On a double-end tenoning machine, each upper saw has a guard over its 255 mm blade. This part is the guard's upright wall behind the blade.

- Datum: the arbor's axis and shoulder. Forward is toward the blade.
- A collar on the motor, 105 mm outside and 96 mm inside, ends 20 mm behind the shoulder and carries this part.
- Four screws in the collar's foot, on an 83 mm circle and with 10 mm heads, are tightened from the front.
- A sheet rim, 2 mm thick and 181 mm in outer radius, stands on this part's front. It spans 128 degrees, centred above the arbor.
- The blade's flange begins at the shoulder; stay behind it.
- Assume a knock of 200 N on the rim, along the arbor.
- Hands touch the guard at each blade change. The workshop is dusty.
- 120 a year.

The wall has to join a small collar to a rim far outside it, and leave the collar's screws within reach. A flat plate does that. It is laser-cut from mild steel S235, which welds to both neighbours; 120 a year would not pay for a press tool.

The 96 mm hole matches the collar's bore, so a key passes straight to the four screws, whose heads reach 93 mm across. Round it the plate keeps a full ring of 58.5 mm radius. That leaves a 6 mm ledge outside the collar for the weld, also below the arbor, where there is no rim. The sector's flanks run into this ring with 10 mm radii.

The plate is 4 mm thick. Taken as a strip 105 mm wide at the ring, it sees 200 N x 122 mm / (105 x 4² / 6 mm³) = 87 MPa in a knock. The edges of both flat faces are broken by 0.3 mm for the hands that change blades. That alone would leave two square 4 mm edges through the thickness, at the sector's outer corners, where the same hands reach. So these are broken by 0.3 mm too, and dressed with a file once the rim is welded on.

The part in CadQuery (millimetres):

```python
"""Upper saw hood back.

The origin is on the arbor's axis, in the rear face, 20 behind the arbor's shoulder; z points forward and y up.
"""

import math
import cadquery as cq

SHEET_BREAK = 0.3
GUARD_R = 181
GUARD_ANGLE = 128
GUARD_BACK_T = 4
GUARD_COLLAR_D = 105
GUARD_COLLAR_BORE = 96


def polar(r, angle):
    return r * math.cos(math.radians(angle)), r * math.sin(math.radians(angle))


def about(width, middle=0):
    return middle - width / 2, middle + width / 2


def break_sheet_edges(sheet):
    """Where the narrow, cut faces meet the two skins."""
    return sheet.faces("|Z").edges().chamfer(SHEET_BREAK)


def make_upper_hood_back():
    hub = GUARD_COLLAR_D / 2 + 6
    right, left = about(GUARD_ANGLE, 90)
    back = (
        cq.Workplane("XY")
        .moveTo(*polar(hub, right))
        .lineTo(*polar(GUARD_R, right))
        .threePointArc((0, GUARD_R), polar(GUARD_R, left))
        .lineTo(*polar(hub, left))
        .threePointArc((0, -hub), polar(hub, right))
        .close()
        .extrude(GUARD_BACK_T)
    )
    # The inner corners, where the sector meets the hub
    back = back.edges("|Z").edges("<Y").fillet(10)
    # The sector's outer corners, which hands reach at the rim's ends
    back = back.edges("|Z").edges(">Y").chamfer(SHEET_BREAK)
    back = back.faces(">Z").workplane(origin=(0, 0, 0)).hole(GUARD_COLLAR_BORE)
    return break_sheet_edges(back)


result = make_upper_hood_back()
```
